- Floor, front and rear wall of the coolant tank in a laboratory chiller. 2,000 a year.
- Datum: x from mid-width, y from the tank's outer front face, z from the floor's underside.
- A hood of 1 mm stainless 304 closes top and ends. Its end walls are 200 mm apart inside, its top's underside is at z 133, and the bends between them have 1 mm inside radius. It spans y -3 to 158.
- A cooling coil, 144 mm across, stands on the floor at y 77.5 and reaches z 99.
- The overflow's sill is at z 125. At least 0.5 L must fit between coil top and sill.
- Front fittings: 12 mm pilots at (x 45, z 34) and (85, 12). Rear: 13 mm tubes at (-60, 112) and (-70, 11), through a welded 2.5 mm pad.
- The rear panel is at y 166.5; 10 mm of foam goes between.
- Water-glycol, -10 to 25 °C, vented.

The trough has to hold coolant round a 144 mm coil and leave few seams that can leak. I fold it from one laser-cut sheet of 1 mm stainless 304. Two bends make the long bottom corners, so these need no weld, and 2,000 a year need no drawing tool. The same steel as the hood welds to it and withstands water-glycol.

It is 155 mm deep outside and 153 mm inside, which leaves the coil 4.5 mm at front and rear. Between coil top and sill it holds 26 x 200 x 153 = 0.8 L.

The hood projects 3 mm past both walls, so the torch reaches their seams from outside. The walls' upper corners are rounded by 1 mm to sit in the hood's bends.

The tank is vented, so the floor carries only 0.0013 MPa of liquid. Taken as clamped at its edges, it sees 0.4 x 0.0013 x 153² / 1² = 12 MPa.

Holes are 0.1 mm larger than the fittings, which keeps the weld gaps small. The sheet is passivated after welding.

The part in build123d (millimetres):

```python
"""Tank trough. Floor, front and back of the tank.
Drawn at its place in the chiller: the brief's datum lies at x 0, y 211, z 278."""

from math import radians, tan
from build123d import *

Y = Vector(0, 1, 0)
Z = Vector(0, 0, 1)
SIDES = (-1, 1)
ON_BASE = (Align.CENTER, Align.CENTER, Align.MIN)
THIN = 1
DECK_TOP = 265
GAUGE_FOOT = 290
OVERFLOW_AT = (-60, 390)
DRAIN_AT = (-70, 289)
TRAY_T = 3
TRAY_BOSS = 9
TRAY_TOP = DECK_TOP + TRAY_T
BOSS_TOP = DECK_TOP + TRAY_BOSS
TANK_HALF = 100
TANK_FRONT = 211
TANK_BACK = 366
TANK_TOP = 412
FOAM = 10
TANK_FLOOR = TRAY_TOP + FOAM
NIPPLE_D = 14
STUB_D = 13
SHOULDER = 1
PUMP_NIPPLE_X = 45
GAUGE_NIPPLE_X = 85
PUMP_Z = BOSS_TOP + 38


def facing(at, way):
    """A place whose z points along way."""
    return Plane(Vector(at), z_dir=way).location


def rod(at, way, d, length, mode=Mode.ADD):
    with Locations(facing(at, way)):
        Cylinder(d / 2, length, align=ON_BASE, mode=mode)


def pierce(at, way, d, reach=4):
    """A hole through the sheet that lies at this point."""
    rod(Vector(at) - way * reach, way, d, 2 * reach, Mode.SUBTRACT)


def bent_line(points, radii):
    """Straight runs with a tangent arc at each corner."""
    here = points[0]
    for a, corner, b, radius in zip(points, points[1:], points[2:], radii):
        before, after = (corner - a).normalized(), (b - corner).normalized()
        setback = radius * tan(radians(before.get_angle(after)) / 2)
        if (corner - before * setback - here).length > 1e-6:
            Line(here, corner - before * setback)
        here = corner + after * setback
        TangentArc(corner - before * setback, here, tangent=before)
    Line(here, points[-1])


def fold(plane, middle, start, end, t=THIN):
    """Folded sheet from the middle line of its section, between two stations along the axis normal to the plane."""
    points, axis = [Vector(p) for p in middle], Vector(*[abs(v) for v in plane.z_dir])
    ways = [(b - a).normalized() for a, b in zip(points, points[1:])]
    mitres = [Z.cross(a + b) * (t / 2 / (1 + a.dot(b))) for a, b in zip(ways[:1] + ways, ways + ways[-1:])]
    turns = [1 if a.cross(b).Z > 0 else -1 for a, b in zip(ways, ways[1:])]
    with BuildSketch(plane.offset(start * axis.dot(plane.z_dir))) as section:
        with BuildLine():
            for s in SIDES:
                bent_line([p + m * s for p, m in zip(points, mitres)], [t if turn == s else 2 * t for turn in turns])
            for i in (0, -1):
                Line(points[i] - mitres[i], points[i] + mitres[i])
        make_face()
    extrude(section.sketch, amount=end - start, dir=axis)


FRONT_HOLES = [(PUMP_NIPPLE_X, PUMP_Z), (GAUGE_NIPPLE_X, GAUGE_FOOT)]
REAR_HOLES = [OVERFLOW_AT, DRAIN_AT]

front, back, z, top = TANK_FRONT + THIN / 2, TANK_BACK - THIN / 2, TANK_FLOOR + THIN / 2, TANK_TOP - THIN
with BuildPart() as trough:
    fold(Plane.YZ, [(front, top), (front, z), (back, z), (back, top)], -TANK_HALF, TANK_HALF)
    fillet(trough.edges().filter_by(Axis.Y).group_by(Axis.Z)[-1], THIN)
    for y, holes, d in ((front, FRONT_HOLES, NIPPLE_D - 2 * SHOULDER), (back, REAR_HOLES, STUB_D)):
        for x, z in holes:
            pierce((x, y, z), Y, d + 0.1)

result = trough.part
```
